- Closes a buoy's battery and logger well, to IP67, and carries all its connectors.
- Datum: the well's axis; bearings from x.
- Stainless flange below: 344 mm across, M8 threads on a 320 mm circle every 45° from 150°. An O-ring seals at about 285 mm diameter. Three lugs on the flange rise 2 mm above the lid's seat, outside 353 mm diameter.
- Insulating bushes of 10 mm surround the bolts.
- Six M16 x 1.5 receptacles: radius 50, every 60° from 30°.
- Two M12 x 1.5 aerial connectors: radius 74, at 0 and 60°.
- Two M20 x 1.5 vents: radius 117, at 160 and 340°.
- Underneath, on M3 screws: a circuit board (84 x 104 mm hole pattern), a can (six holes, radius 98, from 0°) and a modem (two holes, 57 mm apart on x).
- Water load: 640 N. Crews lift it off by hand.
- 120 a year.

Hand lifting and a place high in the buoy favour aluminium: 2.5 kg, where stainless would weigh 7.5 kg. Against the stainless bolts it needs insulation, so it is anodised and powder-coated, and its 10.5 mm bolt holes leave room for the bushes. The seal's track and the threads stay free of powder.

The water load would allow a thinner plate, as it stresses 10 mm of plate by only a few MPa. The threads set the thickness. Connectors and vents screw straight into the plate, and the M3 holes from below are blind: drilled 7.5 mm deep and threaded for 6.5 mm, they leave 2.5 mm of metal, 1.7 mm at the drill's point, and no leak path.

The disc is laser-cut at 350 mm, so it covers the flange's 344 mm ring with 3 mm to spare and clears the lugs by 1.5 mm. The upper edge is chamfered 1 mm. All other features are round holes, drilled and tapped in a jig.

CAD program (CadQuery, mm):

```python
"""Lid."""

import math

import cadquery as cq

SPARE_PORT = 150  # bearing, where the bolt circle starts
TAP_DRILL = {3: 2.5, 4: 3.3, 5: 4.2, 6: 5, 8: 6.8}
LID_D, LID_T, LID_EDGE, LID_BOLT_R, LID_BOLTS = 350, 10, 1, 160, 8
LID_HOLE = 10.5
SOCKET_R = 50
SOCKET_THREAD = 16
SOCKETS = dict(solar=30, cage=90, spare=270, weather=210, sonde=150, air=330)
COAX_R, COAXES, SMALL_THREAD, LARGE_THREAD = 74, (0, 60), 12, 20
VENT_R, VENTS = 117, (160, 340)  # outside the logger's can, over the batteries
BOARD_HOLES = (84, 104)
CAN_SCREW_R = 98
CAN_SCREWS = 6
MODEM_HOLES = 57
BLIND_THREAD, BLIND_DRILL = 6.5, 7.5


def polar(bearing, r):
    """A point at radius r on that bearing."""
    a = math.radians(bearing)
    return (r * math.cos(a), r * math.sin(a))


LID_HOLES = [polar(SPARE_PORT + k * 360 / LID_BOLTS, LID_BOLT_R) for k in range(LID_BOLTS)]
CAN_HOLES = [polar(k * 360 / CAN_SCREWS, CAN_SCREW_R) for k in range(CAN_SCREWS)]
STANDOFFS = [(sx * BOARD_HOLES[0] / 2, sy * BOARD_HOLES[1] / 2) for sx in (-1, 1) for sy in (-1, 1)]
MODEM_SCREWS = [(s * MODEM_HOLES / 2, 0) for s in (-1, 1)]

lid = (
    cq.Workplane("XY")
    .circle(LID_D / 2)
    .extrude(LID_T)
    .edges(">Z")
    .chamfer(LID_EDGE)
    .faces(">Z")
    .workplane(origin=(0, 0, LID_T))
    .pushPoints(LID_HOLES)
    .hole(LID_HOLE)
    .pushPoints([polar(a, SOCKET_R) for a in SOCKETS.values()])
    .hole(SOCKET_THREAD)  # M16 x 1.5
    .pushPoints([polar(a, COAX_R) for a in COAXES])
    .hole(SMALL_THREAD)  # M12 x 1.5
    .pushPoints([polar(a, VENT_R) for a in VENTS])
    .hole(LARGE_THREAD)  # M20 x 1.5
)

# blind M3
screws = cq.Workplane("XY").pushPoints(STANDOFFS + CAN_HOLES + MODEM_SCREWS)
lid = lid.cut(screws.circle(3 / 2).extrude(BLIND_THREAD))
lid = lid.cut(screws.circle(TAP_DRILL[3] / 2).extrude(BLIND_DRILL))

result = lid
```
